A bench robot arm needs a foot that joins its round base, 149 mm in diameter, to a table. Measured from the common centre, the base has four M8 screws on a 132 mm circle at 45°, 135°, 225° and 315°, which reach 7.9 mm below its underside, and two 8 mm locating pins at y = ±62 mm, which must stand 6 mm proud. The table has four M8 threads on a 250 mm circle, on the x and y axes. The arm can apply 190 N·m of overturning moment. The foot must stay within a 340 mm circle and weigh at most 5 kg; it stands indoors, is wiped down, and hands and sleeves pass over its edge. 4,000 are needed a year.

The foot is a flat disc, so I cut it from S355 plate by laser, with the table holes, and zinc it against wiping water. At 280 mm diameter it leaves 15 mm outside the table screws' centres.

Thickness is 10 mm. That takes the whole 7.9 mm of the base screws and weighs 4.8 kg; at 300 mm diameter it would weigh 5.5 kg. An 8 mm plate would leave only 0.1 mm between the screws and the table, and rolled plate can be 0.3 mm thin: the screws would then stand 0.2 mm out and hold the foot off the table. In 10 mm plate they end 2.1 mm above the table, or 1.8 mm where it is thin. If one table screw holds the overturning moment about the opposite rim, it pulls 190/0.265 = 717 N. Over the 50 mm to the base's edge, on a strip 60 mm wide, that bends the plate to about 36 MPa.

The four M8 holes are tapped through. The two pin holes are reamed to 8 mm for a press fit, since a laser edge would not locate the pins. These are 14 mm long and are pressed in from above until they stand 6 mm proud, so they end 2 mm above the underside. The table holes are 9 mm, which gives the M8 screws room. A 1.5 mm chamfer takes the sharp corner off the top edge.

CAD program (build123d, mm):

```python
"""Mounting plate."""

from build123d import *

PLATE_D, PLATE_T, PLATE_PCD, PLATE_CHAMFER = 280, 10, 250, 1.5
TABLE_HOLE = 9
BASE_PCD = 132
BASE_DOWEL_D = 8
BASE_DOWEL_Y = 62
SQUARE, CROSS = (45, 135, 225, 315), (0, 90, 180, 270)
CUT = Mode.SUBTRACT


def around(r, angles, z=0.0):
    """Places on a circle, each with its x looking outward."""
    return [Rot(0, 0, a) * Pos(r, 0, z) for a in angles]


BASE_DOWELS = [(0, BASE_DOWEL_Y), (0, -BASE_DOWEL_Y)]

with BuildPart() as plate:
    with BuildSketch():
        Circle(PLATE_D / 2)
        with Locations(*around(PLATE_PCD / 2, CROSS)):
            Circle(TABLE_HOLE / 2, mode=CUT)
        with Locations(*around(BASE_PCD / 2, SQUARE)):
            Circle(8 / 2, mode=CUT)  # M8
        with Locations(*BASE_DOWELS):
            Circle(BASE_DOWEL_D / 2, mode=CUT)
    extrude(amount=PLATE_T)
    chamfer(plate.faces().sort_by(Axis.Z)[-1].outer_wire().edges(), PLATE_CHAMFER)

result = plate.part
```
